Inside a small robot joint, a thin steel gear cup is screwed to the output flange. This part sits inside the cup and takes the screws. 12,000 a year.

Datum: the inner face of the cup's boss, on the joint's axis.
- The boss is 24 mm across. Six M3 screws come through it on an 18 mm circle and reach 6.5 mm past the face.
- Cup and flange pass torque by friction alone, at a coefficient of 0.6, which a diamond-coated shim between them gives. They must hold three times the joint's 28 N m peak.
- Two 3 mm dowels, midway between screws on the same circle, stand in this part. They line up the cup before the flange goes on.
- A wire tube with an 11 mm end is fixed in the middle for good. Its shoulder rests on the far face and sets an encoder's height.
- A rubber seal starts 11 mm from the face.
- The space is greased and closed.

Loose nuts can't be reached inside the cup, so one threaded ring replaces all six.

Its thickness follows from the screws' reach, and the clamping force checks it. Three times 28 N m at a 9 mm radius and a friction of 0.6 needs 84/(0.6·0.009) = 15.6 kN, or 2.6 kN a screw. The ring is 6.5 mm thick and uses all the thread that the screws offer. Shear in the threads is then 2,600/(0.75·π·3·6.5) ≈ 57 MPa, easy for C45 steel.

The outside matches the boss at 24 mm, so the cup is pressed over its whole seat. The bore is 11.04 mm and leaves a thin film for adhesive round the wire tube. The dowel holes go right through at 2.98 mm, so the dowels stay put while cup and flange are fitted over them.

The ring is turned, which leaves its faces square to the bore. The wire tube stands on one of them. Then it is drilled and tapped.

CAD program (FreeCAD, mm):

```python
"""Small cup ring."""

import FreeCAD as App
import Part
from FreeCAD import Vector

SLIP = 0.04
LIGHT_PRESS = 0.02
CUP_DOWEL_D = 3  # two stand in the cup ring, hold cup and shim in line, and reach the flange before its pilot does

screw = 3
cup_boss = 24
cup_pcd = 18
cup_screws = 6
cup_ring_t = 6.5
guide = 12  # wire guide tube
guide_seat = guide - 1
edge = 0.2


def spaced(count, start=0):
    return [start + 360 * k / count for k in range(count)]


def on_circle(d, angles, z):
    """Places on a bolt circle."""
    return [App.Rotation(Vector(0, 0, 1), a).multVec(Vector(d / 2, 0, z)) for a in angles]


nut = Part.makeCylinder(cup_boss / 2, cup_ring_t)
nut = nut.cut(Part.makeCylinder((guide_seat + SLIP) / 2, cup_ring_t))
nut = nut.makeChamfer(edge, [e for e in nut.Edges if isinstance(e.Curve, Part.Circle)])

holes = [Part.makeCylinder(screw / 2, cup_ring_t, p)
         for p in on_circle(cup_pcd, spaced(cup_screws), 0)]
holes += [Part.makeCylinder((CUP_DOWEL_D - LIGHT_PRESS) / 2, cup_ring_t, p)
          for p in on_circle(cup_pcd, spaced(2, 180 / cup_screws), 0)]

result = nut.cut(holes)
Part.show(result)
```
